384 a year: the fixed axle of a small free-running roller on the rim of a vehicle's wheel.

From the roller's middle, along its axis:
- Two needle bearings without inner rings, for a 20 mm shaft. Their needles run directly on your part, centred at ±86 mm.
- The wheel's aluminium discs hold the ends in slots 20.1 mm wide. The slots start at ±106 and end in flat seats at ±111.
- Behind each seat are 12 mm of disc, with an 11 mm hole for drawing the axle tight.

Load is across the axis: 10.3 kN, in the worst case all at one bearing. The axle doesn't turn. The bearings are greased, but floor dust is all around.

The needles make this axle their raceway, so it needs a hard, ground surface. I buy 20 mm hardened and ground shafting and only work its ends. Turning and hardening 384 pieces ourselves would gain nothing.

It is 222 mm long and fits between the two seats. Each end has a 0.5 mm chamfer and an M10 thread, 21 mm deep, so that a screw through the disc pulls the end against its seat. The shafting is hard only at its skin, and the core can still be tapped.

With the whole load at one bearing, the nearer end takes 9.2 kN. That bends the axle with 9.2 kN × 22.5 mm = 207 N m at the bearing, where the tapping drill's hole ends. The section modulus there is about 760 mm³, which gives 272 MPa. The slot's aluminium sees 9,200 / (20 × 4.5) = 102 MPa.

CAD program (CadQuery, mm):

```python
"""Roller axle."""

import cadquery as cq

PITCH = {10: 1.5}
ROLLER_SEAT = 106
ROLLER_AXLE_END = ROLLER_SEAT + 5


def tapped(body, m, depth, z, way=-1):
    """Blind threads that start at z, with the tap drill's run-out and point."""
    core, drilled = round(m - PITCH[m] + 0.01, 1), depth + 2 * PITCH[m]
    end_face = ">Z" if way < 0 else "<Z"
    point = cq.Solid.makeCone(
        core / 2, 0, 0.3 * core, cq.Vector(0, 0, z + way * drilled), cq.Vector(0, 0, way)
    )
    return (
        body.faces(end_face).workplane(origin=(0, 0, 0)).hole(m, depth)
        .faces(end_face).workplane(origin=(0, 0, 0)).hole(core, drilled)
        .cut(cq.Workplane(obj=point))
    )


def make_roller_axle():
    end = ROLLER_AXLE_END
    axle = cq.Workplane("XY").circle(10).extrude(end, both=True)
    axle = axle.faces("<Z or >Z").edges().chamfer(0.5)
    for s in (-1, 1):
        axle = tapped(axle, 10, 21, s * end, way=-s)
    return axle


result = make_roller_axle()
```
